The sheet floor of a compressor cabinet, 3.04 mm thick, sags when two people lift the unit by its front and rear rails. Design a rib that stiffens it from below. Two identical ribs run from front to back.

The datum is the floor's flat underside, which is 367 mm long between the end folds. Nuts stand out under it and leave two strips free for the ribs, 49.4 and 68.7 mm wide. The cabinet's feet are 15 mm high, and the rib must stay clear of the ground.

The filled unit weighs 75 kg, so each rib has to help with 368 N, spread over the 379 mm between the rails. It is used indoors at 10 to 38 °C. We need 800 ribs a year and have no press tools.

Height is what stiffens a floor, and here only 15 mm are to be had. I make the rib a hat section 11 mm high, which leaves 4 mm above the ground. Once its flanges are spot welded to the floor, the two form a closed box.

The load bends it with 368 × 379 / 8 = 17,400 N mm. Floor and crown lie 11.8 mm apart, and the crown has about 12 × 1.52 = 18.2 mm² of steel. It therefore bears about 17,400 / (11.8 × 18.2) = 81 MPa, which mild sheet takes easily.

The rib is 48 mm wide, so one shape fits both strips, the narrow one with 0.7 mm to spare on each side. It is 350 mm long, just short of the end folds. Four plain bends in 1.52 mm DC01, with webs at 60°, need no special tool. It is powder coated together with the floor.

CAD program (CadQuery, mm):

```python
"""Base rib. A hat section under the floor; its flanges lie against the floor's underside at z = 0."""

import math
import cadquery as cq

THIN = 1.52  # steel sheet
BEND_R = 1.5  # inside radius
RIB_L = 350
RIB_W = 48
RIB_CROWN = 12
RIB_H = 11
RIB_SLOPE = 60

# corners of the section's right half, before bending radii
run = (RIB_H - THIN) / math.tan(math.radians(RIB_SLOPE))
shift = THIN / 2 * math.tan(math.radians(RIB_SLOPE / 2))
top = [
    (RIB_CROWN / 2 - shift, THIN - RIB_H),
    (RIB_CROWN / 2 + run - shift, 0),
    (RIB_W / 2, 0),
]
bottom = [
    (RIB_W / 2, -THIN),
    (RIB_CROWN / 2 + run + shift, -THIN),
    (RIB_CROWN / 2 + shift, -RIB_H),
]
half = top + bottom

rib = (
    cq.Workplane("XZ")
    .polyline(half + [(-x, z) for x, z in reversed(half)])
    .close()
    .extrude(RIB_L / 2, both=True)
)

# inside, then outside of the four bends
rib = rib.edges("|Y exc (<X or >X or <Z or >Z)").fillet(BEND_R)
rib = rib.edges("(|Y and (<Z or >Z)) exc (<X or >X)").fillet(BEND_R + THIN)

result = rib
```
